- Keeps water and grit thrown up by a tyre off an air filter, and still lets the air in.
- The filter is 42 mm square and 5 mm thick, on an upright wall, centred at height 308 above the floor. Its screw heads stand 8 mm off the wall. Its slots open 630 mm² in all.
- The wall has two M3 threads below the filter, 25 mm each side of its centre line, at height 276.5.
- A cable passes 15 mm in front of the wall.
- The spray comes from below and from the front; the tyre's top stays under height 215.
- No load but its own weight and shaking.
- 480 a year.

Water comes from below, so the guard is closed there and open at the top and sides. A Z of 1.5 mm DC01 does that with two bends: a foot on the wall, a shelf under the filter and an upright in front of it.

The upright's outer face stands 13 mm off the wall, inside the cable's 15 mm. Behind it, 6.5 mm stays free in front of the filter and 3.5 mm in front of its screw heads. Round three sides of the filter that makes 3 × 42 × 6.5, about 820 mm², more than the filter's own slots, so the guard doesn't throttle the fan.

It is 70 mm wide, 14 mm more than the filter on each side, and ends 5 mm above it. The two screws sit in the foot below the shelf, where a key reaches them straight from the front. Powder coating protects the steel.

The part in build123d (millimetres):

```python
"""Splash guard. Stands between the tyre and an air filter; the bulkhead's face lies on y = 0."""

import math
from build123d import *

SKIN = 1.5  # the sheet's thickness, and the inside radius of its folds
GUARD_W, GUARD_OUT, GUARD_Z, GUARD_SCREW_Z, GUARD_PITCH = 70, 13, (272, 284, 334), 276.5, 50  # splash guards: foot, shelf and top
CLEAR = {3: 3.4, 4: 4.5, 5: 5.5, 6: 6.6}  # ISO 273 clearance holes


def beside(path, gap):
    """The polyline that runs gap to the left of path."""
    normals = [Vector(a[1] - b[1], b[0] - a[0]).normalized() for a, b in zip(path, path[1:])]
    mitres = [(m + n) / (1 + m.dot(n)) for m, n in zip(normals[:1] + normals, normals + normals[-1:])]
    return [(p[0] + gap * m.X, p[1] + gap * m.Y) for p, m in zip(path, mitres)]


def near(vertices, *points):
    return [v for v in vertices if any(math.dist((v.X, v.Y), p) < 0.01 for p in points)]


def bent(plane, path, thick, radii=None):
    """The section of a bent sheet: one face along path, the metal to its left, an inside radius at each corner."""
    other = beside(path, thick)
    with BuildSketch(plane) as sketch:
        Polygon(*path, *other[::-1], align=None)
        for k, radius in enumerate(radii or [thick] * (len(path) - 2), 1):
            a, b, c = (Vector(p) for p in path[k - 1:k + 2])
            inside, outside = (other[k], path[k]) if (b - a).cross(c - b).Z > 0 else (path[k], other[k])
            fillet(near(sketch.vertices(), outside), radius + thick)
            fillet(near(sketch.vertices(), inside), radius)
    return sketch.sketch


foot, shelf, top = GUARD_Z
with BuildPart() as guard:
    extrude(bent(Plane.YZ, [(SKIN, foot), (SKIN, shelf), (GUARD_OUT, shelf), (GUARD_OUT, top)], SKIN), GUARD_W / 2, both=True)
    with BuildSketch(Plane.XZ):
        with Locations((-GUARD_PITCH / 2, GUARD_SCREW_Z), (GUARD_PITCH / 2, GUARD_SCREW_Z)):
            Circle(CLEAR[3] / 2)
    extrude(amount=-SKIN, mode=Mode.SUBTRACT)

result = guard.part
```
